We need the gear that turns an upright motor's drive through 90 degrees in a toy's wheel drive, at 3.2 to 1, and passes it on at 3.6 to 1. It runs on a 2 mm steel pin; measure X outward along the pin from the robot's middle.

The motor's pinion (acetal, module 0.5, 10 teeth, 20 degrees, shift +0.3) has its axis square to the pin at X 10.9, and its teeth stand 6.4 to 10.4 mm from the pin. An encoder disc begins at 10.4. The next wheel (acetal, module 0.5, 36 teeth, shift -0.3) lies 11.5 away on a parallel pin, X 9.15 to 11.6. Case ribs face the gear at X 0.7 and 16.6. Behind the motor mesh, 7.4 to 9 from the pin, a wall reaches X 6.2.

The motor stalls at 0.0023 N m and runs to 11,000 rpm. Greased; 60,000 a year.

Both mates are acetal, so this gear is PA6, moulded in one piece with its crown teeth and its pinion.

The ratios ask for 32 crown teeth and a 10-tooth pinion. A crown tooth's right section changes with radius, so I keep the teeth in a narrow band, from 7.7 to 8.9 mm. The pinion thrusts the gear toward the middle. A sleeve therefore reaches X 0.75, 0.05 mm from the rib, and that contact sets the depth of mesh. The 1.4 mm disc has its back at X 6.25, just clear of the wall that stops it tilting.

At stall the small pinion carries 0.0023 × 3.2 / 0.0025 = 2.9 N over 2.45 mm, about 10 MPa at the root. A shroud closes its first 1.3 mm and ends 0.2 short of the next wheel. The bore runs on a straight 4 mm land of 2.12 mm and opens with draft toward both ends.

CAD program (CadQuery, mm):

```python
"""Crown gear. Z runs outward along the pin from the robot's middle: it is the brief's X."""

import math
import cadquery as cq

GAP = 0.1  # the disc's rim stands this far outside the crown teeth; the shroud ends twice this short of the next wheel
DRAFT = 0.5
TUBE_DRAFT = 0.7
RIB = 1.4
GEAR_M, PRESSURE, SHIFT, BACKLASH = 0.5, math.radians(20), 0.3, 0.1
PINION_N = 10
CROWN_N = 32
GEAR_OUT = 16.35
CROWN_IN = RIB / 2 + 0.05  # the teeth thrust the crown gear against the middle rib, which sets their depth of mesh
IDLER_X0 = 9.15
OUTPUT_X0 = 11.9
CROWN_R0, CROWN_R1, CROWN_TIP, CROWN_ROOT = 7.7, 8.9, 2.15, 3.25  # tip and root from the motor's axis
GEAR_BORE = 2.12
GEAR_LAND = 4
SLEEVE_D = 3.9
GEAR_WEB = 1.4
MOTOR_X = 10.9


def post(d, z0, z1, grow=False, draft=DRAFT):
    """A round post of diameter d at z0 that narrows by the draft toward z1, or widens."""
    height = abs(z1 - z0)
    end = d / 2 + height * math.tan(math.radians(draft if grow else -draft))
    return cq.Solid.makeCone(d / 2, end, height, cq.Vector(0, 0, z0), cq.Vector(0, 0, z1 - z0))


def involute(angle):
    return math.tan(angle) - angle


def half_tooth(teeth, shift, radius):
    """Half the angle that a tooth takes at this radius."""
    base = GEAR_M * teeth / 2 * math.cos(PRESSURE)
    thick = GEAR_M * (math.pi / 2 + 2 * shift * math.tan(PRESSURE)) - BACKLASH / 2
    return thick / (GEAR_M * teeth) + involute(PRESSURE) - involute(math.acos(min(base / radius, 1)))


def gear(teeth, z):
    """Involute teeth. A pinion is shifted outward and has a gap on the X axis; a wheel is shifted inward and has a tooth there."""
    pinion = teeth == PINION_N
    shift, pitch = SHIFT if pinion else -SHIFT, GEAR_M * teeth / 2
    root, tip = pitch + GEAR_M * (shift - 1.25), pitch + GEAR_M * (shift + (0.9 if pinion else 1))
    foot = max(root, pitch * math.cos(PRESSURE))
    middle = (2 * foot + tip) / 3

    def at(tooth, side, radius):
        angle = (tooth + pinion / 2) * 2 * math.pi / teeth + side * half_tooth(teeth, shift, radius)
        return radius * math.cos(angle), radius * math.sin(angle)

    profile = cq.Workplane("XY", origin=(0, 0, z)).moveTo(*at(0, -1, root))
    for k in range(teeth):
        if k > 0:
            profile = profile.lineTo(*at(k, -1, root))
        if foot > root:
            profile = profile.lineTo(*at(k, -1, foot))
        profile = (
            profile.threePointArc(at(k, -1, middle), at(k, -1, tip))
            .lineTo(*at(k, 1, tip))
            .threePointArc(at(k, 1, middle), at(k, 1, foot))
        )
        if foot > root:
            profile = profile.lineTo(*at(k, 1, root))
    return profile.close()


def cut_gear_bore(body, start, inner):
    """A straight land that runs on the steel pin, and opens with the draft toward both ends."""
    land = cq.Workplane("XY", origin=(0, 0, start)).circle(GEAR_BORE / 2).extrude(GEAR_LAND)
    return (
        body.cut(land)
        .cut(post(GEAR_BORE, start, inner, grow=True))
        .cut(post(GEAR_BORE, start + GEAR_LAND, GEAR_OUT, grow=True, draft=TUBE_DRAFT))
    )


def crown_tooth(radius):
    """Section of a crown tooth at this radius: the rack that the motor's pinion rolls on there."""
    rolling = radius * PINION_N / CROWN_N
    slant = math.tan(math.acos(GEAR_M * PINION_N / 2 * math.cos(PRESSURE) / rolling))
    half = math.pi * radius / CROWN_N - rolling * half_tooth(PINION_N, SHIFT, rolling) - BACKLASH / 3
    tip, root = (half + (depth - rolling) * slant for depth in (CROWN_TIP, CROWN_ROOT))
    z0, z1 = MOTOR_X - CROWN_ROOT, MOTOR_X - CROWN_TIP
    points = [(-root, z0), (root, z0), (tip, z1), (-tip, z1)]
    return cq.Wire.makePolygon([cq.Vector(radius, y, z) for y, z in points], close=True)


face = MOTOR_X - CROWN_ROOT
tooth = cq.Solid.makeLoft([crown_tooth(CROWN_R0), crown_tooth(CROWN_R1)], True)
crown = cq.Workplane("XY").polarArray(0, 0, 360, CROWN_N).eachpoint(lambda loc: tooth.moved(loc))

part = (
    cq.Workplane("XY", origin=(0, 0, face))
    .circle(CROWN_R1 + GAP)
    .extrude(-GEAR_WEB)
    .union(crown)
    .union(post(GEAR_M * (PINION_N + 3.2), face, IDLER_X0 - 2 * GAP, draft=4 * DRAFT))  # shrouds the pinion
    .union(gear(PINION_N, face).extrude(OUTPUT_X0 - face))
    .union(post(SLEEVE_D, CROWN_IN, face, grow=True))
    .union(post(SLEEVE_D, GEAR_OUT, OUTPUT_X0, grow=True, draft=TUBE_DRAFT))
)

result = cut_gear_bore(part, face, CROWN_IN)
```
